A small gearmotor in the stand of a walking-horse ornament drives a 3 mm round polyurethane belt, and this pulley puts the belt at a pitch diameter of 18 mm, with its centre 9.5 mm from the motor's face. The motor shaft is 2.98 mm in diameter and ends 10 mm from that face, with a flat 1 mm from its axis starting at 2 mm; screw heads on the face stand 2.8 mm high, and the roof above is 10.5 mm from the axis at the closest motor setting. It turns at up to 75 rpm indoors and passes 0.036 N m before the belt slips, must come off for service, and is needed 600 times a year.

The awkward point is the short shaft: it ends only 0.5 mm past the middle of the belt. A hub on the outer side would put its screw beyond the shaft, so the hub faces the motor. It is 9 mm across and 3.5 long, and ends 3.5 mm from the motor's face, 0.7 clear of the screw heads.

An M2 set screw in the middle of the hub bears on the flat. The hub's wall is 3 mm, so a 3 mm screw seated on the flat ends 0.5 mm below the surface.

The groove has a radius of 1.6 for the 3 mm belt, with its bottom at 15 mm diameter. The rim is 20 mm across and 5 wide, which leaves 0.5 mm below the roof.

It is turned from aluminium 6061-T6 bar and then tapped. Groove, hub and 3 mm bore share one axis, and the bore has 0.3 mm lead-ins.

The part in FreeCAD (millimetres):

```python
"""Motor pulley."""

import FreeCAD as App
import Part
from FreeCAD import Vector


BELT_D = 3
MOTOR_SHAFT_D = 3
MOTOR_PITCH_D = 18
RIM_W, RIM_OVER, GROOVE_R = 5, 1, 1.6
MOTOR_HUB = (9, 3.5)
SET_SCREW_D = 2
LEAD_IN = 0.3


def pulley_profile(pitch_d, hub):
    """Rim radius, radius of the groove's centre, and the heights of the hub's end and of the set screw. The groove lies at z = 0."""
    return pitch_d / 2 + RIM_OVER, pitch_d / 2 - BELT_D / 2 + GROOVE_R, RIM_W / 2 + hub[1], RIM_W / 2 + hub[1] / 2


pitch_d = MOTOR_PITCH_D
hub = MOTOR_HUB
bore = MOTOR_SHAFT_D

rim, groove, top, screw = pulley_profile(pitch_d, hub)
points = [(groove, GROOVE_R), (rim, GROOVE_R), (rim, RIM_W / 2), (hub[0] / 2, RIM_W / 2), (hub[0] / 2, top),
          (bore / 2 + LEAD_IN, top), (bore / 2, top - LEAD_IN), (bore / 2, LEAD_IN - RIM_W / 2),
          (bore / 2 + LEAD_IN, -RIM_W / 2), (rim, -RIM_W / 2), (rim, -GROOVE_R), (groove, -GROOVE_R)]
outline = Part.makePolygon([Vector(x, 0, z) for x, z in points])
groove_arc = Part.Arc(Vector(groove, 0, -GROOVE_R), Vector(groove - GROOVE_R, 0, 0), Vector(groove, 0, GROOVE_R))
profile = Part.Face(Part.Wire(outline.Edges + [groove_arc.toShape()]))
wheel = profile.revolve(Vector(0, 0, 0), Vector(0, 0, 1), 360)
wheel = wheel.cut(Part.makeCylinder(SET_SCREW_D / 2, hub[0], Vector(0, 0, screw), Vector(0, 1, 0)))

result = wheel
Part.show(result)
```
